Design the housing that holds a stop and tail lamp behind a smoked pane at the back of a patrol vehicle.

- Lamp: 40 mm barrel, 16 mm long, with a flange 60 mm across and 2 mm thick. Two 2.9 mm tapping screws, 9.5 mm long, sit 51 mm apart.
- The lamp must look straight rearward. Its axis is 355 mm right of the centreline and 632 mm above ground.
- Along that axis, the pane's inner face is about 50 mm from the lamp's flange. The pane is raked and curved, and its surface data are supplied.
- The housing hangs on the pane alone, with no fixing through it.
- No light may leak sideways into the body.
- The lamp is changed from inside the vehicle.
- It carries 40 g, with road shocks, in damp air.
- 40 a year.

The pane is raked but the lamp must look level, so the housing has one square end and one that follows the pane. Powder printing in black PA12 makes such an end without a tool, and black keeps stray light in.

The body is a straight tube, 63 × 62 mm outside, with 5 mm walls. It doesn't widen, and that costs side view. A stop lamp should be seen from 45° to either side, but with the brief's 50 mm from flange to pane, its front would lie 50 − 16 = 34 mm short of the pane. The wall, 26.5 mm from the axis, would then leave only about 12 mm of its 40 mm width in sight. So the floor and lamp sit 12 mm nearer the pane, with the flange about 38 mm from it, which brings about 24 mm into sight and still clears the rake. This departs from the brief's 50 mm, so the lead engineer has to accept the lamp's new place; its lead must reach 12 mm farther. Toward the centreline less is seen, as the opening in the body panel over the pane ends 26 mm from the axis and about 8 mm beyond the pane's inner face. There, about 20 − (22 + 8 − 26) = 16 mm is in sight, where the brief's 50 mm would leave only 4 mm. The front end is cut to the pane's inner surface with room for adhesive, and the whole wall section is the bonding land.

At the back is a 12 mm floor with a 40.8 mm bore for the barrel. The lamp's flange lies on the floor's rear face, so it comes out from inside the vehicle. Two 2.3 mm pilot holes, 9 mm deep, take the tapping screws and stop short of the light chamber. The oval is 1 mm longer along the line of these screws.

The part in CadQuery (millimetres):

```python
"""Right tail lamp hood, where it sits in the vehicle.

The origin lies on the ground midway between the axles; x points rearward, y to the right and z up.
"""

import math
import cadquery as cq

SIDE_LINE = ((60, 466), (230, 480), (420, 499), (560, 497), (720, 478), (870, 453), (980, 428), (1150, 372))  # z, half width
PLAN_LINE = ((-1050, 70), (-700, 32), (-400, 9), (0, 0), (300, 8), (600, 43), (1000, 125))  # x, taper of the side
ROOF_LINE = ((-760, 955), (-640, 1020), (-540, 1058), (-340, 1100), (0, 1121), (275, 1115), (400, 1100), (500, 1066), (590, 1010), (700, 915), (800, 810))  # x, z
BACK_LINE = ((60, 835), (230, 872), (330, 877), (435, 856), (530, 814), (640, 752), (750, 682), (950, 545))  # z, x
CROWN_AT, ROOF_CROWN, BACK_CROWN = 400, 24, 24
SOFFIT_X, SOFFIT_Z, SOFFIT_SLOPE = 664, 775, 47  # underside of the roof's rear overhang
SHOULDER_BLEND, OVERHANG_BLEND, WING_BLEND = 125, 70, 85
REAR_ARCH = (682, 228, 256)  # x, z, radius
REAR_WING = (600, 274)  # x, z of the axis that the wing is turned about
REAR_WING_LINE = ((150, 155), (250, 240), (320, 298), (390, 345), (450, 361), (560, 340))  # y, radius
WING_Y, ARCH_LIP, WING_FLARE = 550, 16, 0.8
REAR_TUCK = (38, 0)  # how far the arch draws in at its ends, and the lean of its widest line
WALL, BOND = 3, 0.15  # panel wall, and the adhesive line between lapped panels
INNER = (WALL + BOND, 2 * WALL + BOND)
TAIL_LAMP_AT = (355, 632)  # y, z
LAMP_MODULE, CAMERA_L = (40, 60, 51), 16  # barrel, flange, screws


def fair(rows):
    """A natural cubic spline through rows (a, b), straight beyond its ends; gives the value and the slope."""
    a, b = zip(*rows)
    h = [q - p for p, q in zip(a, a[1:])]
    rise = [(q - p) / step for p, q, step in zip(b, b[1:], h)]
    bow = [0.0] * len(a)
    for _ in range(40):
        for i in range(1, len(a) - 1):
            bow[i] = (3 * (rise[i] - rise[i - 1]) - h[i - 1] * bow[i - 1] - h[i] * bow[i + 1]) / (2 * (h[i - 1] + h[i]))

    def line(at):
        i = min(max(sum(p <= at for p in a) - 1, 0), len(h) - 1)
        t = min(max(at - a[i], 0), h[i])
        start, twist = rise[i] - h[i] * (2 * bow[i] + bow[i + 1]) / 3, (bow[i + 1] - bow[i]) / (3 * h[i])
        slope = start + t * (2 * bow[i] + 3 * t * twist)
        return b[i] + t * (start + t * (bow[i] + t * twist)) + slope * (at - a[i] - t), slope

    return line


side_line, plan_line, roof_line, back_line, rear_wing_line = map(fair, (SIDE_LINE, PLAN_LINE, ROOF_LINE, BACK_LINE, REAR_WING_LINE))


def past(value, line):
    """Distance beyond a faired line, square to it."""
    return (value - line[0]) / math.hypot(1, line[1])


def rounded(a, b, width):
    """The corner between two faces, rounded over that width."""
    return max(a, b) + max(width - abs(a - b), 0) ** 3 / (6 * width * width)


def blended(a, b, width):
    """Two bodies joined by a hollow blend of that width."""
    return -rounded(-a, -b, width)


def wing(x, y, z, arch, centre, line, tuck):
    """A wing: a barrel about y, faced off by the arch's flat lip and the flare round it."""
    out = math.hypot(x - arch[0], z - arch[1]) - arch[2]
    y_face = y - WING_Y + tuck[0] * ((x - arch[0] - tuck[1] * (z - arch[1])) / arch[2]) ** 2
    face = rounded(y_face, (y_face + WING_FLARE * (out - ARCH_LIP)) / math.hypot(1, WING_FLARE), 20)
    return rounded(face, past(math.hypot(x - centre[0], z - centre[1]), line(y)), 34)


def body_skin(x, y, z):
    """How far a point lies outside the body round the tail lamps: side, roof and back faces rounded into a cabin, with the rear wings blended on."""
    y = abs(y)
    crown = (y / CROWN_AT) ** 2
    side = past(y + plan_line(x)[0], side_line(z))
    roof = past(z, roof_line(x)) + ROOF_CROWN * crown
    slope = math.radians(SOFFIT_SLOPE)
    soffit = (x + BACK_CROWN * crown - SOFFIT_X) * math.sin(slope) - (z - SOFFIT_Z) * math.cos(slope)
    back = blended(past(x + BACK_CROWN * crown, back_line(z)), soffit, 26)
    cabin = rounded(rounded(side, roof, SHOULDER_BLEND), back, OVERHANG_BLEND)
    return blended(cabin, wing(x, y, z, REAR_ARCH, REAR_WING, rear_wing_line, REAR_TUCK), WING_BLEND)


def hit(start, reach=None):
    """Where a line rearward from inside leaves the skin: the distance, the point and the outward normal."""
    x, y, z = start
    at = lambda t: body_skin(x + t, y, z)
    t = reach or next(t for t in range(0, 2000, 10) if at(t) > 0)
    while abs(off := at(t)) > 1e-3:
        t -= min(max(off / max((at(t + 0.1) - off) * 10, 0.2), -20), 20)
    x += t
    normal = cq.Vector(body_skin(x + 0.01, y, z) - off, body_skin(x, y + 0.01, z) - off, body_skin(x, y, z + 0.01) - off).normalized()
    return t, cq.Vector(x, y, z), normal


def steps(start, end, count):
    return [start + (end - start) * k / (count - 1) for k in range(count)]


def beyond(origin, size, depth, pitch=8):
    """All that lies outside the skin at a depth, over a square about a point inside it: this shapes the face by which a fitting is bonded."""
    x, y, z = origin
    count = round(size / pitch) + 1
    offsets = steps(-size / 2, size / 2, count)
    rearward = cq.Vector(120, 0, 0)
    sections = []
    for k, v in enumerate(offsets):
        reach, row = None, []
        for u in offsets:
            reach, point, normal = hit((x, y + u, z + v), reach)
            row.append(point - normal * depth)
        if k in (0, count - 1):  # the first and the last section stay in their planes
            row = [cq.Vector(p.x, p.y, z + v) for p in row]
        first, last = row[0], row[-1]
        sections.append(cq.Wire.assembleEdges([
            cq.Edge.makeSpline(row, parameters=list(range(count))),
            cq.Edge.makeLine(last, last + rearward),
            cq.Edge.makeLine(last + rearward, first + rearward),
            cq.Edge.makeLine(first + rearward, first),
        ]))
    return cq.Workplane(obj=cq.Solid.makeLoft(sections))


def hood(at, length, depth=INNER[1], sizes=LAMP_MODULE):
    """A tube from the floor that holds a lamp up to the pane."""
    y, z = at
    d, floor = sizes[1] + 2, CAMERA_L - 4
    x = hit((100, y, z))[1].x - 44  # near the pane, so that the stop lamp is seen from 45 degrees to either side
    flange = cq.Workplane("YZ", origin=(x, y, z))

    tube = flange.slot2D(d + 1, d).extrude(length)
    tube = tube.cut(flange.workplane(offset=floor).slot2D(d - 9, d - 10).extrude(length))

    # Bore and two pilot holes for the lamp
    tube = tube.cut(flange.circle(sizes[0] / 2 + 0.4).extrude(120))
    tube = tube.cut(flange.rarray(sizes[2], 1, 2, 1).circle(1.15).extrude(9))

    return tube.cut(beyond((x - 20, y, z), d + 24, depth + BOND / 2))


result = hood(TAIL_LAMP_AT, 100)
```
